- Hub of a robot arm's elbow: a belt turns it, and it carries the outer link. 300 a year.
- Heights count from the lower bearing's underside. Two matched angular contact bearings, 21 mm outside and 5 wide, lie at 0 to 5 and 26 to 31, with a spacer between. Squeezing their outer rings would spoil the preload.
- Belt: AT3, 16 mm wide, its middle at 8.5. It comes from a still pulley of 62 teeth, and the hub must turn twice as far as the inner link.
- A flange of 26 mm bore sits at 17.5 to 28, with a 2 x 2 x 8 mm key centred at 22.75. The link's 26 mm bore follows, up to 31.8.
- Still parts: a 26 mm foot below -0.5; above, a 14.5 mm neck down to 31 and a 22.5 mm pulley from 33.
- Peak belt load 1,140 N. No backlash. 15 to 35 °C.

Half of 62 teeth doubles the turn, so the hub has 31, in zero-gap grooves that leave the belt no play. The toothed part is 17.5 mm high for a 16 mm belt.

Pulley and bearing housing are one piece. Both bearings lie in a single bore, 31 mm deep, so they can't be out of line. It is 21.02 mm wide: the rings slide in and are bonded, where a press fit would change their preload. A lip, 1.5 mm thick, rests on the upper ring. Its 18.5 mm hole clears the still neck.

Above the teeth the hub narrows to 25.98 mm. That is below the tooth roots at 27, so turning leaves a smooth seat for flange and link.

The belt brings 1,140 N x 14.8 mm = 17 N m, or 1.3 kN at the key. On 6 x 1.2 mm of straight flank that is 180 MPa, and 270 in the flange, which the key enters by only 0.8 mm. 6061-T6 just bears this even without the flange's bond. I turn the hub from toothed stock and mill the keyway.

The part in FreeCAD (millimetres):

```python
"""Elbow pulley. The elbow's hub: the inner belt turns it, and both bearings lie in its one seat."""

import math
import FreeCAD as App
import Part
from FreeCAD import Vector

UP = Vector(0, 0, 1)
EDGE = 0.3  # broken edge and lead-in of turned pieces
BOND = 0.02  # play of a ring that retaining compound holds in its seat
AT3_PITCH, AT3_LAND, AT3_HIGH, AT3_TIP, AT3_ROOT, AT3_GROOVE = 3, 0.2, 1.1, 1.5, 2.53, 1.1
SHAFT_KEY_W = 2
ELBOW_BEARING = (12, 21, 5, 14.9)
ELBOW_TEETH = 31
INNER_PULLEY_Z = 423
HUB_NECK_D = 26
HUB_FLANGE_Z, HUB_TOP, HUB_LIP = 440.5, 455.5, 1.25  # the lip rests on the upper bearing
OUTER_Z = 451
HUB_KEY = App.Placement(Vector(HUB_NECK_D / 2 - 1.2, 0, (HUB_FLANGE_Z + OUTER_Z) / 2), App.Rotation(UP, -90))
HUB_KEY_L = 8
ELBOW_SEAT_Z = 454


def pitch_r(teeth):
    return teeth * AT3_PITCH / (2 * math.pi)


def tip_d(teeth):
    return round(2 * (pitch_r(teeth) - AT3_LAND), 2)


def groove(teeth, over=0):
    """Corners of a pulley's zero-gap groove, anticlockwise, from over above its tips: its flanks are those of the belt's tooth."""
    r, flare = tip_d(teeth) / 2, (AT3_ROOT - AT3_TIP) / 2 / AT3_HIGH
    half = [(r + out, AT3_ROOT / 2 + out * flare) for out in (over + math.sqrt(r ** 2 - AT3_ROOT ** 2 / 4) - r, -AT3_GROOVE)]
    return [Vector(x, -y, 0) for x, y in half] + [Vector(x, y, 0) for x, y in half[::-1]]


def turned_outline(z, outside, inside, edge=EDGE):
    """Corners (r, height above z) of a half section. outside, inside: steps (diameter, top) upward from z. Square outer corners are broken."""
    def side(steps):
        starts = [z] + [top for _, top in steps]
        return [(d / 2, h - z) for (d, top), start in zip(steps, starts) for h in (start, top)]

    corners, broken = side(outside) + side(inside)[::-1], []
    for a, b, c in zip(corners[-1:] + corners, corners, corners[1:] + corners[:1]):
        convex = (b[0] - a[0]) * (c[1] - b[1]) > (b[1] - a[1]) * (c[0] - b[0])
        if convex and min(math.dist(a, b), math.dist(b, c)) > 3 * edge:
            broken += [tuple(q + (p - q) * edge / math.dist(n, b) for p, q in zip(n, b)) for n in (a, c)]
        else:
            broken.append(b)
    return broken


def polygon_face(points):
    return Part.Face(Part.makePolygon(points + points[:1]))


def turned(z, outside, inside):
    section = polygon_face([Vector(r, 0, h) for r, h in turned_outline(z, outside, inside)])
    return section.revolve(Vector(0, 0, 0), UP, 360)


def cut_teeth(shape, teeth, face):
    gap = polygon_face(groove(teeth, EDGE)).extrude(UP * face)
    return shape.cut([gap.rotated(Vector(0, 0, 0), UP, 360 * k / teeth) for k in range(teeth)])


def parallel_key(width, length):
    r, h = width / 2, (length - width) / 2
    outline = Part.Wire([
        Part.LineSegment(Vector(r, 0, -h), Vector(r, 0, h)).toShape(),
        Part.Arc(Vector(r, 0, h), Vector(0, 0, h + r), Vector(-r, 0, h)).toShape(),
        Part.LineSegment(Vector(-r, 0, h), Vector(-r, 0, -h)).toShape(),
        Part.Arc(Vector(-r, 0, -h), Vector(0, 0, -h - r), Vector(r, 0, -h)).toShape(),
    ])
    return Part.Face(outline).extrude(Vector(0, width, 0))


z, seat = INNER_PULLEY_Z, ELBOW_BEARING[1]
key = parallel_key(SHAFT_KEY_W, HUB_KEY_L).transformed(HUB_KEY.toMatrix()).translated(Vector(0, 0, -z))
pulley = turned(z, [(tip_d(ELBOW_TEETH), HUB_FLANGE_Z), (HUB_NECK_D - BOND, HUB_TOP)], [(seat + BOND, ELBOW_SEAT_Z), (seat - 2 * HUB_LIP, HUB_TOP)])
pulley = cut_teeth(pulley, ELBOW_TEETH, HUB_FLANGE_Z - z)
pulley = pulley.cut(key)

result = pulley.removeSplitter()
Part.show(result)
```
